At each corner of a robot's track carriage a 6 mm felt must wipe the rail before the rollers reach it. This part holds the felt, which is glued to its outward end face and touches the rail's top, outer edge and underside. The rail is 40 mm high, and its outer edge is the datum. The carriage's upright end face has two M6 threads 25 mm outside that edge, one 4 mm below the rail's mid-height and one 22 above. The heads of the rail's bolts begin 64 mm inside the edge. Under the rail, the top plate of the beam that carries it begins 50 mm inside the edge. The part itself must never touch the rail. It sees only the felt's drag, in grinding dust. At four a set, 1,200 are made a year, and one shape should serve all corners.

The part has to reach round the rail from outside, so it is a block with a slot. The slot is 44 high and 46 deep. It leaves 2 mm above, below and beyond the rail's edge, so only the felt touches.

The block is 84 wide and 76 high. It reaches 44 mm in over and under the rail, and stops short of the bolts and 6 mm short of the beam. Above and below the slot 16 mm remain, which gives the felt a broad face to be glued to. Along the rail it is 80 long.

Two 6.6 mm holes run through the whole length for long M6 screws, in the solid part outside the slot. The slot is symmetrical about mid-height and both end faces are plain. So the same block, turned end for end, fits left and right, with the felt on whichever face looks outward.

The load is slight, so I choose 6061 bar, which saws and mills quickly. Paint covers it.

The model, in build123d:

```python
"""Wiper block. X points outward, away from the rail, Y up from the rail's mid-height, and Z along the rail from one end face.
The rail's outer edge lies at X = 2. RAIL_INSIDE, WIPER_Y and WIPER_SCREW_Y count from the middle of the track."""

import math
from typing import NamedTuple
from build123d import *

DRAFT = 2
LEAD_IN = 0.6
THREAD_PITCH = {3: 0.5, 4: 0.7, 5: 0.8, 6: 1, 8: 1.25, 10: 1.5, 12: 1.75, 16: 2, 20: 2.5}
TAP_DRILL = {3: 2.5, 4: 3.3, 5: 4.2, 6: 5, 8: 6.8, 10: 8.5, 12: 10.2, 16: 14, 20: 17.5}
CLEAR = {3: 3.4, 4: 4.5, 5: 5.5, 6: 6.6, 8: 9, 10: 11, 12: 13.5, 16: 17.5, 20: 22}
UP = (Align.CENTER, Align.CENTER, Align.MIN)
CENTRE = ((0, 0),)


def facing(way, x=0, y=0, z=0):
    """The plane through a point that looks along "+X" to "-Z". Its own x is Y on an X face, else X."""
    normal = [(1 if way[0] == "+" else -1) * (axis == way[1]) for axis in "XYZ"]
    return Plane((x, y, z), (0, 1, 0) if way[1] == "X" else (1, 0, 0), normal)


class Cut(NamedTuple):
    """A machined feature at each of its spots on a plane, from top to bottom along the plane's normal."""
    kind: str
    name: str
    on: Plane
    size: object  # a diameter, or (length, width, corner radius)
    top: float
    bottom: float
    spots: list
    cored: float = 0  # the diameter that is open already


def sunk(name, on, size, depth, spots=CENTRE, cored=0):
    return Cut("pocket", name, on, size, 0, -depth, spots, cored)


def drilled(name, on, diameter, depth, spots=CENTRE, above=0):
    return Cut("drill", name, on, diameter, above, -depth, spots)


NOTCH = 5


def pilot(cut):
    """Diameter and bottom of the hole that is drilled for a hole feature."""
    if cut.kind == "tap":
        return TAP_DRILL[cut.size], cut.bottom - 2 * THREAD_PITCH[cut.size]
    return cut.size - 0.15 * (cut.kind == "ream"), cut.bottom


def turned(profile, on=Plane.XY):
    """The solid of a half section of (radius, height) points, revolved about the plane's normal."""
    with BuildPart() as piece:
        with BuildSketch(Plane.XZ):
            with BuildLine():
                Polyline(*profile, close=True)
            make_face()
        revolve(axis=Axis.Z)
    return piece.part.solid().moved(on.location)


def outline(size, grow=0):
    """A circle or a rounded rectangle."""
    with BuildSketch() as shape:
        if isinstance(size, tuple):
            RectangleRounded(size[0] + 2 * grow, size[1] + 2 * grow, size[2] + grow)
        else:
            Circle(size / 2 + grow)
    return shape.face()


def boss(on, size, depth, draft=DRAFT, edge=0):
    """A boss whose face lies on the plane and that widens behind it by the draft; edge rounds its rim."""
    root = outline(size, depth * math.tan(math.radians(draft))).moved(Pos(0, 0, -depth))
    with BuildPart() as lump:
        extrude(root, amount=depth, taper=draft)
        if edge:
            fillet(lump.faces().sort_by(Axis.Z)[-1].edges(), edge)
    return lump.part.solid().moved(on.location)


def prism(on, size, depth):
    return boss(on, size, depth, 0)


def cutter(cut):
    """What a feature takes away at one spot."""
    if cut.kind == "pocket":
        return prism(Plane.XY.offset(cut.top), cut.size, cut.top - cut.bottom)
    r = cut.size / 2
    cone = {"seat": LEAD_IN, "notch": NOTCH / 2 - r}.get(cut.kind)
    wall = [(r + cone, 0), (r, -cone)] if cone else [(r, cut.top)]
    drill, floor = pilot(cut)
    below = [(drill / 2, cut.bottom), (drill / 2, floor)] if floor < cut.bottom else []
    return turned([(0, cut.top), *wall, (r, cut.bottom), *below, (0, floor)])


def machine(cuts):
    """Cuts the features out of the part that is being built."""
    for cut in cuts:
        tool = cutter(cut)
        add([tool.moved(cut.on.location * Pos(*spot)) for spot in cut.spots], mode=Mode.SUBTRACT, clean=False)


RAIL_WIDTH = 100
RAIL_HEIGHT = 40
RAIL_INSIDE = 230
WIPER_SCREW_Y, WIPER_SCREW_Z = 355, (-4, 22)
WIPER = (80, 84, 76)
WIPER_Y = 328
WIPER_GAP = (2 * (RAIL_INSIDE + RAIL_WIDTH - WIPER_Y + WIPER[1] / 2), RAIL_HEIGHT)
WIPER_HOLES = [(WIPER_SCREW_Y - WIPER_Y, z) for z in WIPER_SCREW_Z]
WIPER_CUTS = [sunk("rail slot", facing("-X", -WIPER[1] / 2, 0, WIPER[0] / 2), (RAIL_HEIGHT + 4, WIPER[0] + 30, 11), WIPER_GAP[0] / 2 + 2)]
WIPER_DRILLING = drilled("screw holes", facing("+Z", z=WIPER[0]), CLEAR[6], WIPER[0], WIPER_HOLES)

with BuildPart() as block:
    Box(WIPER[1], WIPER[2], WIPER[0], align=UP)
    machine([*WIPER_CUTS, WIPER_DRILLING])

result = block.part
```
